- Hand control that opens an air valve without electricity: a quarter turn with a screwdriver lifts a solenoid plunger, and it stays where it is set.
- Datum: own axis, housing surface at z = 0, depths negative; mm.
- Bore: 6.6 to −6, tapering to 6, then 4.25 from −14.5 to −21.8.
- Plunger: 8 across, lying along x with its axis at z = −24. Its end face is at x = 1.3 and must move to x = 2.1 when on. When off, nothing may touch it.
- Retaining pin: 2 across, running along y at x = 3, z = −4.5. It should also limit the turn.
- O-ring 4.2 × 1, in the 6 mm bore.
- Air up to 7 bar from below.
- Quantity: 3,000 a year.

The part is a small stepped pin with a few cuts, so I turn it from free-cutting brass and mill the slot, flat and notch.

The tip has a radius of 2.1 mm, exactly where the plunger must stand when on. A flat cut 0.8 mm from the axis faces the plunger when off and leaves 0.5 mm clear. Turning the flat away makes the round side lift the plunger 0.8 mm.

The notch has two flats at right angles, each 1.95 mm from the axis. The pin's near edge is at 2 mm, so one flat stops the turn at off and the other at on. The notch is 2.2 mm wide and also holds the part in against 20 N of air.

The 4.4 mm groove squeezes the O-ring by 0.2 mm, which seals and gives the friction that keeps the setting. The 7.5 mm head rests on the housing. Its slot lies along y when off.

The model, in build123d:

```python
"""Override."""

from build123d import *

STANDING = (Align.CENTER, Align.CENTER, Align.MIN)
NOZZLE_X = 21.3
LIFT = 0.8
OVERRIDE_X, OVERRIDE_FLAT, OVERRIDE_SLOT = 20, 0.8, (1.5, 2)
OVERRIDE_TIP = NOZZLE_X + LIFT - OVERRIDE_X
NOTCH_R, NOTCH_Z, NOTCH_W = 1.95, -4.5, 2.2  # the override's pin stops it at off and at on
OVERRIDE_PROFILE = [(OVERRIDE_TIP, -21.6), (OVERRIDE_TIP, -14), (2.6, -14), (2.97, -13.3), (2.97, 0), (3.75, 0), (3.75, 4.5), (3.25, 5)]
OVERRIDE_GROOVES = [(4.4, -11, 1.4)]


def outline(*corners):
    """A face through the corners (u, v) or (u, v, radius)."""
    with BuildSketch() as face:
        Polygon(*[c[:2] for c in corners], align=None)
        for u, v, r in (c for c in corners if len(c) == 3):
            fillet(face.vertices().sort_by_distance((u, v, 0))[0], r)
    return face.sketch


def revolved(axis, *corners, arc=360):
    """The outline (radius, place along the axis) turned about "X", "Y" or "Z"."""
    with BuildPart() as solid:
        with BuildSketch({"X": Plane.YX, "Y": Plane.XY, "Z": Plane.XZ}[axis]):
            add(outline(*corners))
        revolve(axis=getattr(Axis, axis), revolution_arc=arc)
    return solid.part


def turned(axis, profile):
    return revolved(axis, (0, profile[0][1]), *profile, (0, profile[-1][1]))


def groove(axis, grooves):
    for d, middle, w in grooves:
        add(revolved(axis, (d / 2, middle - w / 2), (d, middle - w / 2), (d, middle + w / 2), (d / 2, middle + w / 2)), mode=Mode.SUBTRACT)


with BuildPart() as screw:
    add(turned("Z", OVERRIDE_PROFILE))
    groove("Z", OVERRIDE_GROOVES)
    with BuildSketch(Plane.XY.offset(NOTCH_Z)):  # two flats a quarter turn apart
        Circle(4)
        add(outline((NOTCH_R, 5), (-5, 5), (-5, -NOTCH_R), (NOTCH_R, -NOTCH_R, NOTCH_R)), mode=Mode.SUBTRACT)
    extrude(amount=NOTCH_W / 2, both=True, mode=Mode.SUBTRACT)
    with Locations((0, 0, OVERRIDE_PROFILE[-1][1])):
        Box(OVERRIDE_SLOT[0], 10, 2 * OVERRIDE_SLOT[1], mode=Mode.SUBTRACT)
    with Locations((OVERRIDE_FLAT + 2, 0, OVERRIDE_PROFILE[0][1])):  # turned off this flat, the tip lifts the plunger
        Box(4, 6, 3, align=STANDING, mode=Mode.SUBTRACT)

result = screw.part
```
